In a 63 A transfer switch, this link joins the crank of a contact shaft to the sliding knee that closes the shaft and holds it. Take the crank pin as datum: a 4.94 mm journal, with 3.4 mm between the crank's face and the pin's clip. The knee pin lies 37 mm away and is fixed in the link by a 4 mm tenon under a 7.5 mm shoulder.

A pusher with a flat end, 8 mm wide, works in the link's own plane. It presses on the link to drive the knee along a straight slot, and its stroke assumes contact 5 mm from the knee's centre at every angle. The link stands at 41° to the slot when open, 70° when closed and 74° at the end of the stroke.

Held closed, the shaft's 3.7 N m on its 18 mm crank compresses the link with about 3,700 / 18 = 205 N. Joints are greased; life is 6,000 operations. We need 20,000 a year.

The link carries 205 N in compression between two parallel pins, so a flat plate is enough. I blank it from 3 mm 16MnCr5, which leaves 0.4 mm of side play on the crank pin. At about 10 mm wide the shank sees 205 / (10 x 3) = 7 MPa of compression. The knee pin is loaded about 7.4 mm to one side of the plate's middle, which adds up to about 100 MPa of bending; the steel carries that easily. Strength therefore doesn't set the width; the eyes do. Ends of 11.2 and 10 mm leave walls of 3.1 and 3 mm round the holes, about the sheet's thickness, which pierces cleanly.

The knee end is an arc of 5 mm radius about the knee pin. The pusher then meets the same distance from the pin's centre while the link swings from 41° to 74°.

Wear matters more than load, both in the turning eye and where the pusher rubs. The link is case-hardened for that, and the 5 mm eye is ground afterwards to run on the 4.94 mm journal. The other hole is 4 mm, for the knee pin's tenon. Zinc protects the rest.

CAD program (CadQuery, mm):

```python
"""Source link."""

from math import acos, cos, degrees, radians, sin
import cadquery as cq

LINK_THICK = 3
LINK = 37
EYE = 10
PIN = 5
TENON = 4


def polar(centre, radius, angle):
    return centre[0] + radius * cos(radians(angle)), centre[1] + radius * sin(radians(angle))


ORIGIN = (0, 0)


def lever(plate, a, across_a, b, across_b):
    """Two round ends and their tangents."""
    spread = degrees(acos((across_a - across_b) / 2 / (b[0] - a[0])))
    heel = [polar(a, across_a / 2, t) for t in (spread, 180, -spread)]
    toe = [polar(b, across_b / 2, t) for t in (-spread, 0, spread)]
    return (
        plate.moveTo(*heel[0])
        .threePointArc(heel[1], heel[2])
        .lineTo(*toe[0])
        .threePointArc(toe[1], toe[2])
        .close()
    )


# A blanked plate about its middle plane.
plate = cq.Workplane("YZ").workplane(offset=-LINK_THICK / 2)
result = (
    lever(plate, ORIGIN, EYE + 1.2, (LINK, 0), EYE)
    .moveTo(*ORIGIN)
    .circle(PIN / 2)
    .moveTo(LINK, 0)
    .circle(TENON / 2)
    .extrude(LINK_THICK)
)
```
